Four clamps squeeze a transformer core's top and bottom yokes, front and rear. For each, measure x along the yoke from its middle, y outward from the yoke's insulating liner, and z from the yoke's outer edge toward the coils, in mm.
- Yoke: 290 long, 90 high. M10 bolts at x ±157, z 35 draw each pair together with 4 kN apiece.
- Coil pads (top) or blocks (bottom) press at x ±100, y 10 to 45, z 70, with 0.9 kN each.
- M10 tie rods at x ±218, y 27 hold top and bottom clamps together.
- In line with the rods, at z 0, sit M10 lifting eyes (top) or feet (bottom). One sling may pull 1,014 N at 30° from upright.
- Also at z 0, y 27: an M6 earth screw at x 0 (top), M8 bolts at x ±100 (bottom) for the yoke rails, which carry the core's weight.
- Near each end a 5 mm steel rib, outer face at x ±200, is welded to web and flanges. On the front clamps it runs on outward as an arm for the terminals.
- Stay within x ±245, and within y 53 for the leads.
- 4,800 a year.

The through bolts pass beyond the yoke's ends, so the clamp must press on 290 mm of core without bowing. With even pressure, the moment in the middle is 4,000 x (157 - 72.5) = 338,000 N mm. A flat 70 x 5 mm bar, with a modulus of 292 mm³, would see over 1,100 MPa and yield. Folded to a channel with flanges 45 mm deep, the same plate sees about 75 MPa.

The inner flange, at z 70, bears on the coil pads or blocks and takes the rods. The outer one, level with the yoke's edge, takes eyes or feet on the same 11 mm hole centres. The flanges stand 60 mm apart, so the lift crosses to the rods through the web and the welded ribs, 18 mm inboard of the holes' centres.

Every clamp has the holes for both top and bottom duties, so one pattern serves all four places. It is 470 mm long, in 5 mm S235 steel, laser-cut and folded without dedicated tools, then painted once the ribs are welded in.

The model, in build123d:

```python
"""Core clamp. Back of the web on y = 0, flanges toward +y; the upper flange is the one away from the coils.

z = 0 is the middle of the web, so the brief's z is 35 minus the z used here.
"""

from build123d import *

LIMB = 90
WINDOW_W = 110
LEG_PITCH = WINDOW_W + LIMB
FRAME_T, FRAME_R = 5, 5
CLAMP_L, CLAMP_H, CLAMP_FLANGE = 470, 70, 45
CLAMP_HOLE = 27  # from the back of the web
CLAMP_BOLT_X = 157
ROD_X = 218
CLEAR = {6: 6.6, 8: 9, 10: 11}


def bent(points, thickness, radius):
    """Section of a strip that follows a middle line, with the given inside radius at each corner."""
    with BuildSketch() as section:
        with BuildLine():
            FilletPolyline(points, radius=radius + thickness / 2)
        trace(line_width=thickness)
    return section.sketch


def channel(width, depth, thickness, radius):
    """Section of a channel with its back on the second axis and its flanges along the first."""
    back, side = thickness / 2, (width - thickness) / 2
    return bent([(depth, -side), (back, -side), (back, side), (depth, side)], thickness, radius)


section = channel(CLAMP_H, CLAMP_FLANGE, FRAME_T, FRAME_R)
with BuildPart() as clamp:
    extrude(Plane.YZ * section, amount=CLAMP_L / 2, both=True)
    with BuildSketch(Plane.XZ):
        with GridLocations(2 * CLAMP_BOLT_X, 0, 2, 1):
            Circle(CLEAR[10] / 2)
    extrude(amount=-FRAME_T, mode=Mode.SUBTRACT)
    with BuildSketch():
        with Locations((-ROD_X, CLAMP_HOLE), (ROD_X, CLAMP_HOLE)):
            Circle(CLEAR[10] / 2)
    extrude(amount=CLAMP_H / 2, both=True, mode=Mode.SUBTRACT)
    with BuildSketch(), Locations((0, CLAMP_HOLE)):  # for the earth strip above, for the yoke rails below
        Circle(CLEAR[6] / 2)
        with GridLocations(LEG_PITCH, 0, 2, 1):
            Circle(CLEAR[8] / 2)
    extrude(amount=CLAMP_H / 2, mode=Mode.SUBTRACT)

result = clamp.part
```
